We need the front wall of a dry valve enclosure that works 25 m under water and is tested at 0.3 MPa outside.

Datum: the middle of the wall's foot, outer face, on a stainless floor 720 mm wide. The side walls are 4 mm thick. They stand upright to 135 mm, lean inward by 145 up to 230, and end upright at 250 under the hatch's flange. This wall has the same heights, but leans back by 105.

Ribs inside support it at 0, ±140 and ±279 mm across. The outer two end 168 mm above the foot, the others at the upper bend. On its outside, a pair of lugs stands 17.5 mm to either side of each rib at ±279. Each pair takes 12.3 kN from a lift cylinder, forward and up to 32° down.

Fittings pass through the leaning part. Measured across (minus is to the left, seen from outside), then up the slope from its lower bend:

- M30 at (−194, 76) and (185, 45)
- M24 at (−232, 40)
- M12 at (−172, 116)

40 a year.

Pressure between the ribs sets the thickness. The widest bay between two ribs is 136 mm clear, so a 4 mm sheet sees 0.3 × 136² / (2 × 4²) = 173 MPa in the test. At 3 mm it would see 308, well past the yield of 304. Above the ribs at ±279 the sheet is up to 160 mm wide, from the next rib to the side wall, but there the two folds hold it. They are 135 mm apart up the slope, which gives 0.3 × 135² / (2 × 4²) = 171 MPa.

The wall is one laser-cut sheet with two folds, at the shoulder and at the neck. That avoids two long seams that could leak. The inside radius is 5 mm. It is of 304, like the floor it is welded to, and passivated.

Its ends follow the side walls' slope. They meet those walls' inside edges corner to corner, which leaves an outside groove for the weld.

The holes are 30.5, 24.5 and 12.5 mm, a little over each thread, and all fall between ribs. The cylinders' lugs straddle the ribs at ±279, so their pull crosses only a short strip of sheet to reach a rib.

CAD program (CadQuery, mm):

```python
"""Front wall. The origin lies 342 mm below the middle of its foot, in line with the outer face; x runs across, y inward and z up."""

import math
import cadquery as cq

SIDES = (-1, 1)  # left, then right, seen from outside
CLEAR = {3: 3.2, 5: 5.5, 6: 6.6, 8: 9, 10: 11, 12: 13.5, 16: 17, 20: 20.5, 24: 24.5, 30: 30.5}
BOX_W = 720
BOX_T = 4
BOX_BEND = 5
BOX_Z, SHOULDER_Z, NECK_Z, FLANGE_Z = 338, 477, 572, 592
SIDE_INSET, END_INSET = 145, 105
FLOOR_Z = BOX_Z + BOX_T
SLOPE_UNIONS, SLOPE_DRAIN, SLOPE_GLAND = [(-194, 76), (185, 45)], (-232, 40), (-172, 116)  # across, and up the slope: the pump's feed, return and drain, and the lamp's cable


def wall_line(inset):
    """The outside of a wall: how far in it lies at each height."""
    return [(0, FLOOR_Z), (0, SHOULDER_Z), (inset, NECK_Z), (inset, FLANGE_Z)]


def inside_line(inset):
    """The inside of a wall, with sharp corners."""
    drop = BOX_T * math.tan(math.atan2(inset, NECK_Z - SHOULDER_Z) / 2)
    return [(BOX_T, FLOOR_Z), (BOX_T, SHOULDER_Z - drop), (inset + BOX_T, NECK_Z - drop), (inset + BOX_T, FLANGE_Z)]


def wall_corners(inset):
    """On the inside of a wall: the start of its lower bend, and the two ends of its slope."""
    lean = math.atan2(inset, NECK_Z - SHOULDER_Z)
    low, high = (r * math.tan(lean / 2) for r in (BOX_BEND, BOX_BEND + BOX_T))
    _, shoulder, neck, _ = inside_line(inset)
    return [
        (shoulder[0], shoulder[1] - low),
        (shoulder[0] + low * math.sin(lean), shoulder[1] + low * math.cos(lean)),
        (neck[0] - high * math.sin(lean), neck[1] - high * math.cos(lean)),
    ]


def corner_edges(*points):
    """Selects the bend edges that run along x through these points."""
    first, second = (cq.selectors.NearestToPointSelector((0, *p)) for p in points)
    return first + second


def box_wall(inset, other, half):
    """A wall along x with y inward. Its ends meet the next wall's inside, corner to corner, and leave a groove for the weld."""
    outside, inside = wall_line(inset), inside_line(inset)
    bend, start, end = wall_corners(inset)
    _, their_start, their_end = wall_corners(other)

    def hip(z):
        rise = (z - their_start[1]) / (their_end[1] - their_start[1])
        return half - 0.2 - max(their_start[0], their_start[0] + (their_end[0] - their_start[0]) * rise)

    run, foot, top, neck = math.dist(start, end), hip(start[1]), hip(end[1]), half - other - BOX_T
    slope = cq.Plane(origin=(0, *start), xDir=(1, 0, 0), normal=(0, start[1] - end[1], end[0] - start[0]))

    wall = (
        cq.Workplane("YZ")
        .polyline(outside + inside[::-1])
        .close()
        .extrude(half - BOX_T, both=True)
        .edges(corner_edges(outside[1], inside[2]))
        .fillet(BOX_BEND + BOX_T)
        .edges(corner_edges(inside[1], outside[2]))
        .fillet(BOX_BEND)
    )
    for a in SIDES:
        above_bend = cq.Workplane("XY", origin=(a * (foot + half) / 2, 0, bend[1])).box(
            half - foot, 400, 200, centered=(True, True, False)
        )
        beyond_hip = (
            cq.Workplane(slope)
            .workplane(offset=-20)
            .polyline([
                (a * half, 0),
                (a * foot, 0),
                (a * top, run),
                (a * neck, run),
                (a * neck, run + 60),
                (a * half, run + 60),
            ])
            .close()
            .extrude(60)
        )
        wall = wall.cut(above_bend).cut(beyond_hip)
    return wall


# on the sloping front: y up the slope, z outward
SLOPE = cq.Plane(origin=(0, 0, SHOULDER_Z), xDir=(1, 0, 0), normal=(0, SHOULDER_Z - NECK_Z, END_INSET))


def make_front_wall():
    return (
        box_wall(END_INSET, SIDE_INSET, BOX_W / 2)
        .copyWorkplane(cq.Workplane(SLOPE))
        .pushPoints(SLOPE_UNIONS)
        .hole(CLEAR[30], BOX_T)
        .copyWorkplane(cq.Workplane(SLOPE))
        .pushPoints([SLOPE_DRAIN])
        .hole(CLEAR[24], BOX_T)
        .copyWorkplane(cq.Workplane(SLOPE))
        .pushPoints([SLOPE_GLAND])
        .hole(12.5, BOX_T)
    )


result = make_front_wall()
```
